- A swivelling wheel fork on a pool robot must stop at 2°, 4° or 6° from straight. The setting decides how tightly the robot curves, and is changed with a screwdriver.
- Datum: fork's swivel axis, y along travel, z 0 on the surface the boss stands on.
- Fork's peg: 4 mm diameter, on a 21 mm radius, at (0, −21) when straight; it moves toward +x and reaches up to z 5.5.
- Boss to mount on: square, 7.1 mm across at its foot and 6.8 at its top, corners rounded by 1 mm, centred at (9.23, −21), top at z 8.5, with a 2.3 mm pilot hole down its middle.
- The peg leans on the stop with a few newtons at most, under chlorinated water.
- 60,000 a year.

Three settings from one piece: a square cap over the square boss, with walls of different thickness. Each quarter turn shows the peg another face, and the boss keeps it from turning.

The faces follow from the peg's path. At angle a the peg's near side is at x = 21 sin a + 2, so the face must stand 7.23 − 21 sin a from the boss's centre. That gives 6.5 mm for 2°, 5.8 for 4° and 5.0 for 6°. The 4° face appears on two opposite sides, so no quarter turn is wrong. The thinnest wall is still about 1.4 mm.

The skirt reaches down to z 0.3, so the peg meets it over most of its height. A 2 mm roof with a 3.3 mm hole takes one 2.9 mm screw. Acetal slides on the peg and hardly swells in water. The piece is moulded with its open end at the parting, and its walls draft by only 0.1 mm so that the angles hold.

The part in CadQuery (millimetres):

```python
"""Steering stop. A square cap with uneven walls; each quarter turn on its boss brings another face to the fork's peg. C faces -x. The origin is the middle of the boss's top, (9.23, -21, 8.5) from the brief's datum."""

import math
import cadquery as cq

DRAFT = math.tan(math.radians(1))
CLEAR = 3.3
SWING_C, SWING_A, SWING_B = 2, 4, 6  # a leading fork swings to a face of its stop: arcs of about 4 m radius at C, as sold, and 2 and 1.3 m for small pools
PEG_D = 4
PEG_R = 21
STOP_BOSS, STOP_H, STOP_WALL, STOP_ROOF = 7, 8.5, 3, 2  # the square boss that a steering stop is screwed to, and the stop's wall at C
STOP_X = PEG_R * math.sin(math.radians(SWING_C)) + PEG_D / 2 + STOP_WALL + STOP_BOSS / 2


def rectangle(width, height, r):
    return cq.Sketch().rect(width, height).vertices().fillet(r)


c, a, b = (STOP_X - PEG_D / 2 - PEG_R * math.sin(math.radians(swing)) for swing in (SWING_C, SWING_A, SWING_B))
high, half = STOP_H - 0.3, STOP_BOSS / 2 - 0.05

cap = (
    cq.Workplane("XY", origin=((b - c) / 2, 0, -high))
    .placeSketch(rectangle(b + c, 2 * a, 1.5))
    .extrude(high + STOP_ROOF, taper=math.degrees(math.atan(0.1 / (high + STOP_ROOF))))
)

# the pocket has its given size at the roof and widens towards the open end
depth = high + 1
grow = DRAFT * depth
pocket = (
    cq.Workplane("XY", origin=(0, 0, -depth))
    .placeSketch(rectangle(2 * (half + grow), 2 * (half + grow), 0.8 + grow))
    .extrude(depth, taper=math.degrees(math.atan(DRAFT)))
)

result = cap.cut(pocket).faces(">Z").workplane(origin=(0, 0, 0)).hole(CLEAR)
```
